The latch holds a breaker's spring-loaded lever until a bimetal, a magnet or a trip cam draws it down.

Measured from its swing axis; "down" is toward the load end:

- Bearings: 2.1 mm bores in bosses 6.3 mm apart, their bottoms 10.2 mm apart.
- Lever: 1.2 mm thick; its tip ends 0.3 mm down, 25.5 mm back, and pulls backward with 6.8 N. The overlap is 0.8 mm. Reset carries the tip 4.7 mm forward.
- Magnet: a steel U, 9.3 mm wide, from 10 to 32 mm back. The latch closes onto it after 6 degrees.
- Bimetal hook: reaches over the latch from behind to 38.6 mm back, on the base side, 3.2 mm wide. Its underside is 1 mm up.
- Cam: presses down 13 mm back.
- Return spring: 2.4 mm inside, 4.8 mm forward, pressing down with about 2 N.
- Stop: a round peg 29.5 mm back, from the base's wall to 2 mm off the middle. Its underside is 0.5 mm up, and the spring holds the latch level against it.
- A braid fills the cover side beyond 32 mm back.
- Walls are 9.7 mm apart; the front wall is 7.8 mm forward.

Volume: 1,200,000 a year.

One piece has to be both a magnet's armature and a wear-resistant catch. Low-carbon DC01 does both: its soft core carries the flux, and a thin hardened case protects the ledge. It is stamped flat from 1.0 mm strip, hardened and zinc plated.

The lever's tip enters a window of 8.5 × 3.6 mm and bears on its back edge. That edge lies level with the ears, so the 6.8 N pull runs almost through the swing axis and hardly turns the latch. The window's length lets the tip move forward on reset.

Two ears of 1.6 × 1.0 mm, 1.9 mm over the corners, turn in the 2.1 mm bores, so no separate pin is needed. Behind them the plate widens to 9.3 mm to cover both legs of the magnet.

The tail runs on to 41.2 mm on the base side only, which gives the hook 2.6 mm to catch and leaves the braid free. A half-sheared peg, 2 mm across and 0.5 mm high, centres the return spring.

The part in build123d (millimetres):

```python
"""Latch."""

from build123d import *

PITCH = 12.7
WALL = 1.5
SIDE = PITCH / 2
ROOM = SIDE - WALL
INNER = ROOM - 0.2  # half width of what moves between the walls
LATCH_AT = Vector(54, 33.8)
LATCH_T = 1.0
LATCH_PEG = 2
LEDGE = 28.5
LATCH_NECK = 2.9
LATCH_WINDOW = (8.5, 3.6)
SPRING_X = 58.8
BIMETAL_W = 6.4
HOOK_W = BIMETAL_W / 2


def profile(points, radius=0):
    """A polygon with round corners: (x, y) or a point takes the common radius, (x, y, r) or (point, r) its own."""
    corners = [(p, radius) if isinstance(p, Vector) else p if isinstance(p[0], Vector)
               else (Vector(p[:2]), p[2] if len(p) > 2 else radius) for p in points]
    with BuildSketch() as sketch:
        with BuildLine():
            FilletPolyline(*[p for p, _ in corners], radius=[r for _, r in corners], close=True)
        make_face()
    return sketch.sketch


def box(x0, y0, x1, y1, radius=0):
    return profile([(x0, y0), (x1, y0), (x1, y1), (x0, y1)], radius)


def disc(centre, diameter):
    with BuildSketch() as sketch, Locations(Vector(centre)):
        Circle(diameter / 2)
    return sketch.sketch


def both_sides(half):
    return half + [(x, -y, *r) for x, y, *r in reversed(half)]


def prism(shape, z0, z1, taper=0, mode=Mode.ADD):
    """Extrudes a sketch from z0 to z1, narrowing toward z1."""
    root = Plane((0, 0, z0), z_dir=(0, 0, z1 - z0))
    with BuildPart() as feature:
        extrude(Pos(0, 0, z0) * shape, abs(z1 - z0), dir=root.z_dir)
        if taper:
            draft(feature.faces().filter_by(Axis.Z, reverse=True), root, taper)
    add(feature.part, mode=mode)


def cut(shape, z0, z1, taper=0):
    prism(shape, z0, z1, taper, Mode.SUBTRACT)


# The armature, flat, about its two ears; the back edge of its window holds the lever. Its tail lies to one side, clear of the braid
ear, seat, ledge = SIDE - 1.45, SPRING_X - LATCH_AT.X, LEDGE - LATCH_AT.X
tail = [(-32, 0, 2), (-41.2, 0), (-41.2, HOOK_W)]
with BuildPart() as latch:
    with BuildSketch():
        add(profile(tail + both_sides([(-32, INNER), (-9.5, INNER), (-7.5, LATCH_NECK), (-0.8, LATCH_NECK, 0.3),
                                       (-0.8, ear, 0.3), (0.8, ear, 0.3), (0.8, LATCH_NECK, 0.3), (seat + 2.4, LATCH_NECK)]), 0.5))
        add(box(ledge, -LATCH_WINDOW[1] / 2, ledge + LATCH_WINDOW[0], LATCH_WINDOW[1] / 2, 0.3), mode=Mode.SUBTRACT)
    extrude(amount=LATCH_T / 2, both=True)
    prism(disc((seat, 0), LATCH_PEG), LATCH_T / 2, LATCH_T)  # half-sheared peg for the spring
    cut(disc((seat, 0), LATCH_PEG), -LATCH_T / 2, 0)

result = latch.part
```
